A barn robot keeps its batteries and electronics in an open channel of 3 mm aluminium sheet. This part closes the channel's rear end and carries the upper end of a lifting actuator. Heights are from the channel's inner floor, widths from its middle, seen from outside.

- The channel is 374 mm wide inside, with 4 mm inside radii at the floor. Its sides fold outward at the top, with 7 mm outside radii, into flanges that lie level with this part's top at 293 mm.
- A deck with a foam gasket lies at 293 mm. Two M4 deck screws come down 70 mm each side of the middle, 17 mm outside the wall's outer face, and need threads.
- Three M16 cable glands at 222 mm height: 130 and 60 mm to the left, 110 mm to the right.
- Two 4 mm aluminium lugs stand on the outer face, 12.5 mm each side of the middle, with their pin 247 mm up and 30 mm out. They pull outward and 16 to 32 degrees downward with up to 900 N.
- Watertight against washdown, in ammonia.
- 50 a year.

The wall has to seal on three sides, meet a gasket on the fourth and take a 900 N pull near its top. I make it from 3 mm 5052 sheet, laser-cut and folded once, because that welds tight to the channel.

The panel is 373.8 mm wide, so it drops in with 0.1 mm a side. Its lower corners have a 4.5 mm radius to clear the channel's 4 mm bends, and the weld fills what is left.

The top folds outward into a 27 mm flange. It gives the gasket a flat seat, puts the deck screws outside the sealed space, and stiffens the edge just above the lugs. The lugs can reach up under it, so part of the pull goes straight to the deck. At each end of the flange the channel's rounded top leaves a groove 7 mm wide, too deep for the foam to fill. The weld has to fill it and be ground flush, or water gets in under the gasket.

Two 5.4 mm holes in the flange take self-clinching M4 nuts, since 3 mm of soft sheet is thin for a thread. The gland holes are 16.4 mm. How far the panel gives under the full pull has to be tested.

CAD program (FreeCAD, mm):

```python
"""Rear bulkhead.

x points outward from the wall's outer face, y to the right as seen from outside, z up; the channel's inner floor lies at z = 78.
"""

import math

import FreeCAD as App
import Part
from FreeCAD import Vector

SIDES = (1, -1)  # right, left, as seen from outside
UP = Vector(0, 0, 1)
FORE = Vector(1, 0, 0)
CLINCH = {4: (5.4, 7.9, 2), 5: (6.4, 8.7, 2), 6: (8.7, 11, 4)}  # self-clinching nuts: hole, body, height
SHEET_T, SHEET_R = 3, 4
TUB_Y = 190
FLOOR_Z = 75
TUB_TOP = 371
FLANGE = 27
TUB_IN = TUB_Y - SHEET_T
FLOOR_TOP = FLOOR_Z + SHEET_T
DECK_SCREW_IN = 10
BULKHEAD_SCREW_Y = 70
GLANDS_REAR = ((130, 300), (-110, 300), (60, 300))


def holes(points, way, d, depth, over=1):
    """Holes through the sheet, from each point down against way."""
    return [Part.makeCylinder(d / 2, depth + 2 * over, p - way * (depth + over), way) for p in points]


def strip(y):
    """The section of the bent sheet, at y."""
    cx, cz = SHEET_R, TUB_TOP - SHEET_T - SHEET_R  # centre of the bend

    def at(x, z):
        return Vector(x, y, z)

    def on_bend(radius):
        return at(cx - radius * math.sqrt(0.5), cz + radius * math.sqrt(0.5))

    inner_start, inner_end = at(0, cz), at(cx, TUB_TOP - SHEET_T)
    outer_start, outer_end = at(cx, TUB_TOP), at(-SHEET_T, cz)
    inner_foot, outer_foot = at(0, FLOOR_TOP), at(-SHEET_T, FLOOR_TOP)
    inner_tip, outer_tip = at(FLANGE, TUB_TOP - SHEET_T), at(FLANGE, TUB_TOP)
    section = [
        Part.LineSegment(inner_foot, inner_start),
        Part.Arc(inner_start, on_bend(SHEET_R), inner_end),
        Part.LineSegment(inner_end, inner_tip),
        Part.LineSegment(inner_tip, outer_tip),
        Part.LineSegment(outer_tip, outer_start),
        Part.Arc(outer_start, on_bend(SHEET_R + SHEET_T), outer_end),
        Part.LineSegment(outer_end, outer_foot),
        Part.LineSegment(outer_foot, inner_foot),
    ]
    return Part.Face(Part.Wire([s.toShape() for s in section]))


BULKHEAD_SCREWS = [Vector(FLANGE - DECK_SCREW_IN, s * BULKHEAD_SCREW_Y, TUB_TOP) for s in SIDES]
glands = [Vector(0, -y, z) for y, z in GLANDS_REAR]

half = TUB_IN - 0.1
wall = strip(-half).extrude(Vector(0, 2 * half, 0))
corners = [e for e in wall.Edges if abs(e.CenterOfMass.z - FLOOR_TOP) < 0.01 and abs(e.CenterOfMass.y) > half - 0.01]
wall = wall.makeFillet(SHEET_R + 0.5, corners)
wall = wall.cut(holes(BULKHEAD_SCREWS, UP, CLINCH[4][0], SHEET_T))
wall = wall.cut(holes(glands, FORE, 16.4, SHEET_T))  # for an M16 gland

result = wall
Part.show(result)
```
